A battery tray slides fore and aft in a model plane between two upright rails. Design the rail, one shape for both sides, 12,000 a year. In mm, x runs forward from the wing's trailing edge and z up from the belly.

The tray has two tabs a side, 12 long and 2 thick, undersides at z 33. Fully forward they stand at x 268 to 280 and 370 to 382, and the tray must go back 70 from there and stop. In a 3 g pull-up a front tab presses down with 3.5 N.

A bracket on the body holds the rail at x 236. Below lies a deck, z 25 to 27, with openings 12.4 long centred at x 340 and 374. A lock plate's tab, 12 x 2, enters at x 284 to 296, z 31 to 33. On the left side a 7 g video transmitter, 28 x 20, stands flat against the rail, centred at x 403, z 40.

It's a flat guide with three slots and light loads, so I cut it by laser from 2 mm plywood.

Two slots, each 82 mm long, take the tray's tabs: 12 mm of tab plus 70 mm of travel, so the slot ends are the stops. They are 2.4 mm high, for 0.4 mm of play. The rail is 13 mm deep, which leaves 6 mm of wood under each slot. With 3.5 N at mid-slot and both ends held, that strip sees 3.5 × 82 / 8 = 36 N mm, or 3 MPa.

The lock plate's opening fits in the solid piece between the slots, with 3.9 mm of wood on each side. Two tabs below drop into the deck and fix the rail's position.

At the front the rail rises into an ear, up to z = 50 and forward to x = 417, which backs the whole transmitter. The right rail's ear stays empty; that is the price of a single shape.

CAD program (CadQuery, mm):

```python
"""Tray rail. Drawn in side view: two long slots guide the tray's tabs and end its travel. Both rails are alike; the left one's ear carries the video transmitter."""

import cadquery as cq

GLUE = 0.1  # bond line
PLAY = 0.2  # moulded and laser-cut fits
PLY = 2
INLET_AT = (427, 40)
RAIL_X, RAIL_Y, RAIL_Z = (192, 388), 34, (27, 40)
EAR_LAP = 5  # of the video transmitter's ear, over the rail's front end
TRAY_Z = 33
TRAY_TRAVEL = 70
TRAY_TABS, DECK_TABS, LOCK_PLATE_TAB, TAB = (268, 370), (334, 368), 284, 12
DECK_Z = RAIL_Z[0] - PLY
VTX, VTX_AT = (28, 20, 6), (403, RAIL_Y + PLY, INLET_AT[1])  # on edge on the left rail's ear: it runs hot, so its fins stand in the inlet's air, clear of the foam


def wider(span, by):
    return span[0] - by, span[1] + by


def rectangle(u, v):
    return cq.Workplane("XY", origin=(u[0], v[0], 0)).box(u[1] - u[0], v[1] - v[0], PLY, centered=False)


TRAY_TOP, DECK_TOP = TRAY_Z + PLY, DECK_Z + PLY

rail = rectangle(RAIL_X, RAIL_Z).edges("|Z").fillet(2)
ear = rectangle((RAIL_X[1] - EAR_LAP, VTX_AT[0] + VTX[0] / 2), (RAIL_Z[0], VTX_AT[2] + VTX[1] / 2)).edges("|Z").fillet(2)
rail = rail.union(ear)
for x in TRAY_TABS:
    rail = rail.cut(rectangle((x - TRAY_TRAVEL, x + TAB), (TRAY_Z, TRAY_TOP + 2 * PLAY)))
rail = rail.cut(rectangle(wider((LOCK_PLATE_TAB, LOCK_PLATE_TAB + TAB), GLUE), wider((TRAY_Z - PLY, TRAY_Z), GLUE)))
for x in DECK_TABS:
    rail = rail.union(rectangle((x, x + TAB), (DECK_Z, DECK_TOP + 1)))

result = rail
```
